A camera looks down beside the tool of a robot wrist. This bracket carries it, together with its plastic cover, from the wrist's round collar.

Datum: tool axis and tool flange face; heights count upward. Angles round the camera axis count anticlockwise seen from above, from the direction of the tool axis.

- Collar 75 mm in diameter. It offers two M3 threads at height 25.5 and two 3 mm dowels at height 32, both pairs 5.8 mm each side of the centre plane, and a 5 mm cable hole between the threads.
- Camera axis 63.5 mm from the tool axis.
- The camera hangs on two posts screwed on from above with M4, 12.2 mm from its axis, at 45° and 225°. They seat at height 30.
- The lower cover hangs on two M3 studs, 11 mm from the axis, at 135° and 315°, on the same seat.
- The upper cover is held from below by two 2.2 mm screws, 10 mm each side of the axis toward and away from the collar. It is 46 mm wide inside, and 25 mm at its neck.
- Must stand 50 N sideways at the cover's foot, 60 mm below the flange.
- 600 a year.

The camera's aim has to survive being taken off and knocked, so dowels locate the bracket and two screws only clamp it.

It is milled from 6061 flat bar as one L-shaped piece. The root is 15 mm high and 20 mm wide, with a hollow face that fits the collar's curve. That height gives room for the dowels above and the screws below, with the cable hole between the screws. Its width passes the cover's 25 mm neck. Beyond the root only a 5 mm plate remains, which keeps the weight down.

The plate ends in a round pad of 16 mm radius that holds all six holes. Separate holes for camera and cover posts keep a knock on the cover from going through the camera. Radii of 6 mm join pad and arm.

At 50 N on the cover's foot the moment is about 4.6 N m, or 65 MPa in the plate beside its holes.

The model, in build123d:

```python
"""Camera bracket.

z points up along the tool axis from 92 mm above the tool flange face, so a height in the brief is z + 92; the camera lies toward -x.
The dome is the upper cover and the shell the lower one. Of the joint's sizes only SMALL.r shapes the bracket: it is the collar's radius."""

import math
from collections import namedtuple
from build123d import *

EDGE = 0.3  # lead-in on every turned edge
SLIP = 0.02  # a side, off a spigot
PRESS = 0.01  # a side, on a pressed shaft
SEAM_GAP = 1  # between two links
PITCH = {2: 0.4, 2.5: 0.45, 3: 0.5, 4: 0.7, 5: 0.8, 6: 1, 8: 1, 9: 0.5, 12: 1}  # M8, M9 and M12 are fine threads
CLEARANCE = {2: 2.4, 2.5: 2.9, 3: 3.4, 4: 4.5, 5: 5.5, 6: 6.6}
BAND_WALL = 1
KEY_PIN = (3, 8)
LIP_SKIM = 0.4
STAR_THICK = 1.5
DISC_SPRINGS = 3
LINING = 0.5
PRESSURE_WASHER = 0.8
SEAT_WALL = 1
NUT_PITCH = 0.5
CODE_HUB = (1.2, 1.5)
CODE_TRACK = 4.5
ENCODER_GAP = 2.9
STANDOFF = 12
PIN_AXIS = 3
PIN_STROKE = 3
PLATE_SHOULDER = 1
SEAL_WEB = 0.8
CARRIER_GAP = 1.5


class Seam:
    """Sizes of the socket and spigot between two links."""

    def __init__(self, **sizes):
        vars(self).update(sizes)
        self.band_r = self.branch_r - BAND_WALL
        self.spigot_r = self.socket_r - self.slip


class Joint(Seam):
    """Sizes of a joint module. z runs along its axis toward the cap, x along the side branch, from where the two cross."""

    def __init__(self, **sizes):
        super().__init__(**sizes)
        self.lip_r = self.r - LIP_SKIM
        self.next_face = -self.nose - SEAM_GAP
        self.flange_back = -self.nose + EDGE
        self.roller_top = self.roller_z + self.roller[2]
        self.spline_z = self.cup_z + self.cup_length
        self.spline_top = self.spline_z + self.spline_width
        self.case_r = self.spline_r + self.case_wall
        self.plate_r = self.spline_r + PLATE_SHOULDER
        self.seal_z = self.spline_top + 0.5
        self.front_z = self.seal_z + self.seal[2] + SEAL_WEB
        self.rear_top = self.rear_z + self.ball[2]
        self.carrier_top = self.spline_z - CARRIER_GAP
        self.shaft_end = self.carrier_top - self.inner_seal[2] - 1
        self.nut_top = self.cup_z + self.boss + self.nut
        self.star_z = self.plate_top + PIN_AXIS - STAR_THICK / 2
        self.washer_z = self.star_z - LINING - PRESSURE_WASHER
        self.slot_z = self.washer_z - 0.3
        self.spring_z = self.washer_z - DISC_SPRINGS * self.disc_spring[2]
        self.hub_z = self.star_z + STAR_THICK + LINING
        self.shaft_r = self.ball[0] / 2
        self.seat_r = self.shaft_r + SEAT_WALL
        self.cam_r = self.shaft_r - 0.5
        self.star_r = self.hub_r + PIN_STROKE
        self.solenoid_r = self.star_r + 2
        self.board_z = self.plate_top + STANDOFF
        self.encoder_top = self.board_z - ENCODER_GAP
        self.code_z = self.encoder_top - CODE_HUB[0]
        self.code_seat_r = self.tube_r - 0.3
        self.disc_r = self.code_r + 1 + CODE_TRACK
        self.tube_top = self.encoder_top + CODE_HUB[1]
        self.shaft_top = self.code_z - 0.5
        self.thread_z = self.hub_z - 2 * NUT_PITCH
        self.lead_r = (self.gap_r + self.spline_r) / 2 - 1


SMALL = Joint(
    name="Small", rated=7.8, peak=28, r=37.5, nose=46, branch_r=37.2, branch=47.7, blend=2.5,
    seam=22, slant=28, top=54, tilt=5, crown=12, cap_wall=2.1, bead=0.5,
    bore_r=34, ledge_z=-27.5, ledge=7.5, way_r=32,  # inside of the casting
    socket_r=33.5, socket=7.6, slip=SLIP, rim_r=28, seam_screw=(3, 8), seam_n=8,  # seam to the next link
    roller=(30, 55, 10), rollers=(42.1, 3.8), roller_z=-39.5, clamp=2.5, clamp_r=31, clamp_screw=(3, 20), clamp_n=8,  # output bearing
    web_z=-50, output_r=8.5, output_screw=(3, 30), output_n=8, nut=5, dowel=(2, 20), dowel_r=9.7,  # output
    cup_z=-27.5, cup_length=18.5, cup_r=17.7, boss_r=11.5, boss=3, boss_bore_r=5.5,  # size 14 strain wave set
    spline_r=25, spline_width=6, spline_pitch_r=22, spline_screw=(3, 14), spline_n=6, web=3.5, case_wall=3,
    ball=(15, 24, 5), ball_split=17.9, rear_z=20.4, seal=(15, 21, 3), inner_seal=(13, 19, 3), cam_press=0.014,  # motor shaft
    wave_spring=(23.7, 20.5, 0.3), wave_free=2.2, wave_fitted=1.2, preload=35,  # behind its rear bearing
    stack_z=9.5, stack=8, winding=4, stator_rim=1.2, gap_r=17.5, rotor_bore_r=13,  # motor
    tube_r=5, tube_bore_r=4, shaft_bore_r=5.5,  # cable tube
    hub_r=12, disc_spring=(0.32, 0.72, 0.42), brake_force=42, code_r=10.5, code_press=PRESS,  # brake and encoders
    grip_r=4, power_at=(0.8, -1.1), bus_at=(0.3, 1.7), power_bore=2, tie_angle=12, tie_z=19.5,  # wire grip and tie mounts
    plate_z=22, plate_top=28.5, lead_hole=7, standoff_r=22, board_r=32.5, notch_r=24)
POD_X = -63.5
POD_R = 25
BRACKET_TOP, BRACKET_PLATE, BRACKET_BOTTOM, BRACKET_BACK, BRACKET_HALF, BRACKET_PAD_R = -57, 5, -72, -45, 10, 16
BRACKET_SCREW_Y, BRACKET_SCREW_Z, CAMERA_WAY = 5.8, -66.5, 5
BRACKET_DOWEL_Z = -60
DOME_BOSS_X = 10
CAMERA_ANGLE = 45
CAMERA_POST_R = 12.2
SHELL_POST_R = 11
Holes = namedtuple("Holes", "places d depth thread sink counter reamed point", defaults=(0, 0, None, False, 0))


def bolt_circle(r, count, z, facing=1, start=0, x=0):
    return [Pos(x, 0) * Rot(Z=start + 360 * k / count) * Pos(r, 0, z) * Rot(X=90 - 90 * facing) for k in range(count)]


def half_section(outline):
    return Face(Wire.make_polygon([(r, 0, z) for r, z in outline]))


def drill(*patterns):
    """Cuts hole patterns into the part that is being built."""
    for holes in patterns:
        r = holes.d / 2
        wall = [(r, -holes.depth)]
        if 0 < holes.thread < holes.depth:
            core = r - PITCH[holes.d] / 2
            wall = [(core, -holes.depth), (core, -holes.thread), (r, -holes.thread)]
        if holes.sink:
            wall += [(r, r - holes.sink / 2), (holes.sink / 2 + 0.95, 0.95)]
        if holes.counter:
            wall += [(r, -holes.counter[1]), (holes.counter[0] / 2, -holes.counter[1])]
        cutter = Solid.revolve(half_section([(0, -holes.depth - holes.point), *wall, (wall[-1][0], 1), (0, 1)]), 360, Axis.Z)
        add([place * cutter for place in holes.places], mode=Mode.SUBTRACT)


def bracket_screws(x):
    return [Pos(x, side * BRACKET_SCREW_Y, BRACKET_SCREW_Z) * Rot(Y=-90) for side in (1, -1)]


def bracket_dowels(facing):
    """Where they pass the collar's skin; facing is 1 toward the camera."""
    x = -math.sqrt(SMALL.r**2 - BRACKET_SCREW_Y**2)
    return [Pos(x, side * BRACKET_SCREW_Y, BRACKET_DOWEL_Z) * Rot(Y=-90 * facing) for side in (1, -1)]


def camera_way(x):
    return [Pos(x, 0, BRACKET_SCREW_Z) * Rot(Y=-90)]


def dome_screws(z):
    return [Pos(POD_X + side * DOME_BOSS_X, 0, z) * Rot(X=180) for side in (1, -1)]


def camera_posts(z, facing=1):
    return bolt_circle(CAMERA_POST_R, 2, z, facing, CAMERA_ANGLE, POD_X)


def shell_posts(z, facing=1):
    """The shell hangs from the bracket on posts of its own, so that a knock on it passes the camera by."""
    return bolt_circle(SHELL_POST_R, 2, z, facing, CAMERA_ANGLE + 90, POD_X)


def bracket_plan():
    with BuildSketch() as plan:
        with Locations((POD_X, 0)):
            Circle(BRACKET_PAD_R)
            Rectangle(-POD_X, 2 * BRACKET_HALF, align=(Align.MIN, Align.CENTER))
        Circle(SMALL.r, mode=Mode.SUBTRACT)
        fillet([v for v in plan.vertices() if POD_X < v.X < BRACKET_BACK], 6)
    return plan.sketch


def bracket_holes():
    under, through = BRACKET_TOP - BRACKET_PLATE, -BRACKET_BACK - SMALL.r + 1.5
    return [Holes(dome_screws(under), 2.5, BRACKET_PLATE), Holes(camera_posts(under, -1), CLEARANCE[4], BRACKET_PLATE),
            Holes(shell_posts(under, -1), 3, BRACKET_PLATE, BRACKET_PLATE),
            Holes(bracket_screws(BRACKET_BACK), CLEARANCE[3], through), Holes(camera_way(BRACKET_BACK), CAMERA_WAY, through),
            Holes(bracket_dowels(-1), KEY_PIN[0] + SLIP, KEY_PIN[1] / 2 + 1, reamed=True)]


with BuildPart() as bracket:
    extrude(Pos(0, 0, BRACKET_BOTTOM) * bracket_plan(), BRACKET_TOP - BRACKET_BOTTOM)
    with Locations((BRACKET_BACK, 0, BRACKET_TOP - BRACKET_PLATE)):
        Box(2 * POD_R, 2 * POD_R, POD_R, align=(Align.MAX, Align.CENTER, Align.MAX), mode=Mode.SUBTRACT)
    drill(*bracket_holes())

result = bracket.part
```
